This door closes the battery bay in a small rover's belly. Staff must open it with one thumb, from the stern, many times a day. It carries a 28 g pack under a soft foam pad; design for 5 N downward.

Datum: the belly's surface, at the middle of the opening's rear edge. The opening runs 31 mm forward and is 53 mm wide. Its sides widen to 56 mm up to 2.75 mm above the belly, then bevel in to 53 mm at 4.25 mm. The front edge has a groove 1.5 mm deep, 0.75 to 4.25 mm up at its mouth and 2.25 to 2.75 mm at its bottom. Behind the rear edge, above a ledge 2 mm up, is a recess 1.25 mm deep and 22.5 mm wide. A thumb way 15 mm wide leads in from the stern. The pack rests 4 mm above the belly.

Dry grit, warm hull, ten a year.

The door hooks into the front groove by a nose and catches at the rear with two barbs, so there is no hinge pin or loose latch to lose.

PETG suits it, since the arms must bend daily in a warm hull. Printed inner face down, the arms bend along their beads and the barbs' catching faces come out as clean top faces.

The plate is 4 mm thick, flush with the belly, with bevelled ends that stop it in its seat. Each arm is 24 mm long and 1.6 mm thick, and both end at the middle, where one thumb pushes them together. A barb holds by 0.75 mm. The slot ahead of the arm is 2.4 mm wide, which frees the barb and then stops the arm. At that stop the strain is 1.5 × 1.6 × 2.4 / 24² = 1.0 %, modest for PETG. The two barbs bear on 4.5 mm², so 5 N is 1.1 MPa.

The model, in FreeCAD:

```python
"""Battery door. Hooks in by its nose and snaps shut. A thumb pushes both latch arms forward, with about 3 N, and the battery's pad springs it open.

Drawn in its place on the rover, with X forward, Y left and Z up: the brief's datum is at (-40.5, 0, 10).
"""

import FreeCAD as App
import Part
from FreeCAD import Vector

RIGHT, LEFT = -1, 1
SIDES = (RIGHT, LEFT)
PLAY = 0.25  # between printed pieces that nest
HULL_HALF, HULL_X = 35, (-56, 63.5)
KEEL_Z = 10
FLOOR_Z = 12
BAY_X = (-40.5, -9.5)
BAY_HALF = 26.5
DOOR_T, DOOR_SEAT = 4, 1.25
BAY_Z = KEEL_Z + DOOR_T
DOOR_NOSE = [(0, 0.5), (1.5, 2), (1.5, 2.5), (0, DOOR_T)]  # forward, up
LATCH_T, LATCH_SLOT, LATCH_SPAN = 1.6, 2.4, (0.5, 24.5)
BARB, BARB_SPAN, BARB_LAND = 0.75, (7.75, 10.75), 0.25


def both(size):
    return -size, size


def sided(side, span):
    return side * span[0], side * span[1]


def outline(points):
    return Part.Face(Part.makePolygon([*points, points[0]]))


def across(points, y):
    """A side view (x, z), extruded over a span of Y."""
    face = outline([Vector(x, min(y), z) for x, z in points])
    return face.extrude(Vector(0, abs(y[1] - y[0]), 0))


def along(points, x):
    """A cross-section (y, z), extruded over a span of X."""
    face = outline([Vector(min(x), y, z) for y, z in points])
    return face.extrude(Vector(abs(x[1] - x[0]), 0, 0))


def mirrored(half):
    """A whole cross-section (y, z) from its left half."""
    return [*half, *[(-y, z) for y, z in half[::-1]]]


def door_section(play):
    """Across the battery door, whose bevelled ends stop it in the hull's seat."""
    half = BAY_HALF + DOOR_SEAT + play
    return mirrored([(half, KEEL_Z), (half, BAY_Z - DOOR_SEAT), (BAY_HALF, BAY_Z + play)])


rear, front = BAY_X[0] + PLAY, BAY_X[1] - PLAY
barb = [(rear, FLOOR_Z), (BAY_X[0] - BARB, FLOOR_Z), (BAY_X[0] - BARB, FLOOR_Z + BARB_LAND), (rear, BAY_Z)]
door = across([(rear, KEEL_Z), (front, KEEL_Z), *[(front + u, KEEL_Z + v) for u, v in DOOR_NOSE], (rear, BAY_Z)], both(HULL_HALF))
door = door.common(along(door_section(0), HULL_X))

# Two arms along the rear edge, which bend in the plane of the layers; the slot ends their travel
slot = Part.makeBox(LATCH_SLOT, 2 * LATCH_SPAN[1], DOOR_T, Vector(rear + LATCH_T, -LATCH_SPAN[1], KEEL_Z))
slot = slot.makeFillet(LATCH_T / 2, [e for e in slot.Edges if e.BoundBox.ZLength > DOOR_T / 2])
gap = Part.makeBox(2 * LATCH_T, 2 * LATCH_SPAN[0], DOOR_T, Vector(rear - LATCH_T / 2, -LATCH_SPAN[0], KEEL_Z))
door = door.cut(slot).cut(gap)
for side in SIDES:
    door = door.fuse(across(barb, sided(side, BARB_SPAN)))

result = door.removeSplitter()
Part.show(result)
```
